Each lifter has two thumb buttons on its handlebar, and this piece holds one of them, which makes 600 a year. The bar is a 25 mm tube with a 9 mm hole for the wires, and along it there are 34 mm free, centred within 3 mm on that hole. The button has a plain 12 mm barrel, 12 mm long, below a 19 mm shroud, and its solder tags end 16 mm below the shroud within a 7 mm circle; it must be replaceable, must not turn or push in under a gloved thumb, and the wires must stay covered in rain and rough handling.

The wires have to pass straight from button to bar, so the collar is a ring with a pod, and the button's 12.1 mm bore runs through the pod into the bar's bore. The pod's face stands 26 mm from the bar's axis. The barrel then ends 1.5 mm above the tube, and the tags reach 2.5 mm into the wire hole, so no wire is exposed.

The face is 20 × 28 mm and carries the whole shroud. Beside the barrel 3.9 mm of wall remains, enough for an M4 set screw that holds the button and lets it out again. A second M4 screw, opposite the pod, fixes the collar on the bar, whose bore is 25.3 mm so that it slides on.

At 600 a year a casting die would not pay. I mill it from 6061-T6 block, tumble it and powder coat it with the button's bore and both M4 threads plugged, since a coat of only 0.06 mm a side would shrink that bore to 11.98 mm and keep the barrel out. It is 28 mm wide, and 6 mm fillets blend ring and pod.

The model, in FreeCAD:

```python
"""Button collar."""

import FreeCAD as App
import Part
from FreeCAD import Vector

BAR_D = 25
COLLAR_D = 38
COLLAR_W = 28
POD_L = 26
POD_W = 20
BUTTON_BORE = 12.1
BUTTON_SCREW = POD_L - 4

pod = Part.makeBox(POD_L, POD_W, COLLAR_W, Vector(0, -POD_W / 2, -COLLAR_W / 2))

collar = Part.makeCylinder(COLLAR_D / 2, COLLAR_W, Vector(0, 0, -COLLAR_W / 2))
collar = collar.fuse(pod).removeSplitter()

# inner corners where the pod meets the collar
corners = [
    e
    for e in collar.Edges
    if isinstance(e.Curve, Part.Line)
    and abs(e.Curve.Direction.z) > 0.99
    and e.CenterOfMass.x < POD_L - 1
]
collar = collar.makeFillet(6, corners)

bar_hole = Part.makeCylinder(
    (BAR_D + 0.3) / 2, COLLAR_W + 2, Vector(0, 0, -COLLAR_W / 2 - 1)
)

# thumb button
button_bore = Part.makeCylinder(
    BUTTON_BORE / 2, POD_L, Vector(0, 0, 0), Vector(1, 0, 0)
)
button_screw = Part.makeCylinder(
    2, POD_W / 2, Vector(BUTTON_SCREW, -POD_W / 2, 0), Vector(0, 1, 0)
)
collar_screw = Part.makeCylinder(2, COLLAR_D, Vector(0, 0, 0), Vector(-1, 0, 0))

result = collar.cut(bar_hole).cut(button_bore).cut(button_screw).cut(collar_screw)
Part.show(result)
```
